This is the lower half of a cranked stake that holds up the rear of a harrow section. Positions are from the boom's axis.

At its foot it is welded to a clamp that wraps the boom. The clamp's outside is 116 mm square with 18 mm corners, and its top is flat only as far as 39 mm ahead of the axis. At the knee, 188 mm behind and 232 mm above, it meets an arm: a channel 50 mm wide and 59 mm deep, open below, which runs rearward and rises 2.5°.

The arm's tip, 1,152 mm behind the axis, carries 0.5 kN and also gets pushed sideways as the section swings. The stake stands in the rain. Make 1,600 a year.

A sideways push at the tip twists this piece, because the arm runs off at 35° to it. That rules out an open channel: a closed tube of the same size is about 150 times stiffer in twist. I use 60 × 50 × 4 mm tube in S235. Bending at the foot is about 0.58 kN·m / 12,400 mm³ = 47 MPa.

The knee is a plain mitre that halves the angle. The foot needs more care. Sawn level with the clamp's top, its heel would land 59 mm behind the axis, past the clamp's rear face at 58 mm. So it is sawn 6 mm lower and milled to fit over the rounded corner, and it can be welded all round. The toe stops at 39 mm, where the flat ends.

The knee end opens into the arm, so a 6 mm drain near the heel lets water out.

CAD program (CadQuery, mm):

```python
"""Stake riser. Closed all round, because a push on the side of the stake's tip twists it.

The origin is the middle of the knee's top edge, not the boom's axis. x runs down the riser's top face to the toe, and z stands square to that face.
"""

import cadquery as cq
from math import atan2, degrees, hypot, radians, sin, sqrt, tan

IN = 25.4
BOLTS = {"Chain bolt": (3 / 8, 1.5), "Lower chain bolt": (3 / 8, 1.75), "Clamp bolt": (1 / 2, 1.75),
         "Lug bolt": (3 / 4, 2), "Head bolt": (3 / 4, 5), "Foot bolt": (7 / 8, 2.5)}
WASHER_T = 3.4
TIP_SPACER_L = 8
WIRE = 7
LINK_L = 30
LIFT_LINKS, DRAG_LINKS = 19, 6  # a lift chain has two more, which lie flat on its bolts
SHACKLE_WIRE = 8
SHACKLE_BOW = 21.3
SHACKLE_L = 31
SHACKLE_PIN = 9.5
QUICK_L = 58
QUICK_W = 17.5
ROW = 315
BAR_Z = 180  # top of the cross bars
LIFT_ROW, FRONT_ROW = 1, 4
FRONT_X = -150
STRAP_W = 36
EYE_D = 14
BOOM = 100
DRAIN_D = 6
SHEET_T, SHEET_R = 4, 4  # the tube's wall and inside corner; the arm is as thick
FOLD = SHEET_T + SHEET_R  # the tube's outside corner
CLAMP_T = 8
CLAMP_R = 10
CLAMP_BOLT = 87
CHAIN_SPACER_D = 20
CHAIN_SPACER_L = 11.1
STAKE_W = 50
RISER_DEPTH = 60
RISER_DRAIN = 12  # from the heel of the riser to its drain
RISER_COPE = 6  # its foot is sawn so much lower, and coped over the clamp's rounded corner
ARM_L, ARM_RISE, TIP_HOLE, RISER_X = 980, 2.5, 15, 39
EYE_REACH = LINK_L + (WIRE - BOLTS["Chain bolt"][0] * IN) / 2  # from a chain bolt to the wire at the link's far end
LIFT_X, LIFT_Z = FRONT_X - (FRONT_ROW - LIFT_ROW) * ROW - EYE_REACH, BAR_Z + WASHER_T + WIRE / 2
LIFT_TOP = LIFT_Z + LIFT_LINKS * LINK_L - WIRE
SHACKLE_REACH = SHACKLE_L + (SHACKLE_PIN - SHACKLE_BOW) / 2  # from the centre of the bow to the pin
SHACKLE_SEAT = cq.Location(
    ((CHAIN_SPACER_D - SHACKLE_BOW) / 2 - CLAMP_BOLT, 0, (SHACKLE_WIRE - CHAIN_SPACER_L) / 2), (0, 0, 1), 180
)  # lies on the rear flange of the clamp's lower half
DRAG_DROP = (cq.Location((0, 0, 0), (0, 1, 0), -45) * SHACKLE_SEAT * cq.Location((SHACKLE_REACH, 0, 0))).toTuple()[0][2]
RIM = (STRAP_W - EYE_D) / 2
DRAG_Z = BAR_Z + sqrt(QUICK_W**2 - RIM**2) / 2  # the centre of the quick link's lower bend, which holds the eye's rim
DRAG_FOOT = DRAG_Z - QUICK_W / 2 + QUICK_L  # the inside of the chain's lowest link
DRAG_TOP = DRAG_FOOT + DRAG_LINKS * LINK_L - SHACKLE_PIN / 2
BOOM_Z = DRAG_TOP - DRAG_DROP  # whole links of stock chain set the heights of boom and stakes
SADDLE_Z = BOOM_Z + BOOM / 2 + CLAMP_T
TIP_GRIP = SHEET_T + TIP_SPACER_L + WIRE / 2  # from the arm's top to the middle of the end link
TIP = cq.Location((LIFT_X, 0, LIFT_TOP), (0, 1, 0), ARM_RISE) * cq.Location((-EYE_REACH, 0, TIP_GRIP))  # the bolt in the stake's tip
KNEE = cq.Vector((TIP * cq.Location((ARM_L - TIP_HOLE, 0, 0))).toTuple()[0])
RISER_L, RISER_ANGLE = hypot(RISER_X - KNEE.x, KNEE.z - SADDLE_Z), degrees(atan2(KNEE.z - SADDLE_Z, RISER_X - KNEE.x))
MITRE = tan(radians(RISER_ANGLE - ARM_RISE) / 2)
RISER_TOE = RISER_L + RISER_COPE / sin(radians(RISER_ANGLE))  # as sawn
RISER_HEEL = RISER_TOE - RISER_DEPTH / tan(radians(RISER_ANGLE))
RISER_SIDE = [(0, 0), (RISER_DEPTH * MITRE, -RISER_DEPTH), (RISER_HEEL, -RISER_DEPTH), (RISER_TOE, 0)]

tube = (
    cq.Workplane("YZ", origin=(0, 0, -RISER_DEPTH / 2))
    .rect(STAKE_W, RISER_DEPTH)
    .extrude(RISER_L)
    .edges("|X")
    .fillet(FOLD)
)
bore = (
    cq.Workplane("YZ", origin=(0, 0, -RISER_DEPTH / 2))
    .rect(STAKE_W - 2 * SHEET_T, RISER_DEPTH - 2 * SHEET_T)
    .extrude(RISER_L)
    .edges("|X")
    .fillet(SHEET_R)
)
saddle = (
    cq.Workplane("XZ", origin=(RISER_L, 0, 0))
    .transformed(rotate=(0, 0, RISER_ANGLE))
    .center(-RISER_X, -BOOM / 2 - CLAMP_T)  # the boom's axis, seen on the riser's side
    .rect(BOOM + 2 * CLAMP_T, BOOM + 2 * CLAMP_T)
    .extrude(STAKE_W, both=True)
    .edges("|Y")
    .fillet(CLAMP_R + CLAMP_T)
)
side = cq.Workplane("XZ").polyline(RISER_SIDE).close().extrude(STAKE_W, both=True)
drain = (
    cq.Workplane("XY", origin=(RISER_HEEL - RISER_DRAIN, 0, -RISER_DEPTH))
    .circle(DRAIN_D / 2)
    .extrude(2 * SHEET_T)
)
riser = tube.cut(bore).intersect(side).cut(saddle).cut(drain)

result = riser
```
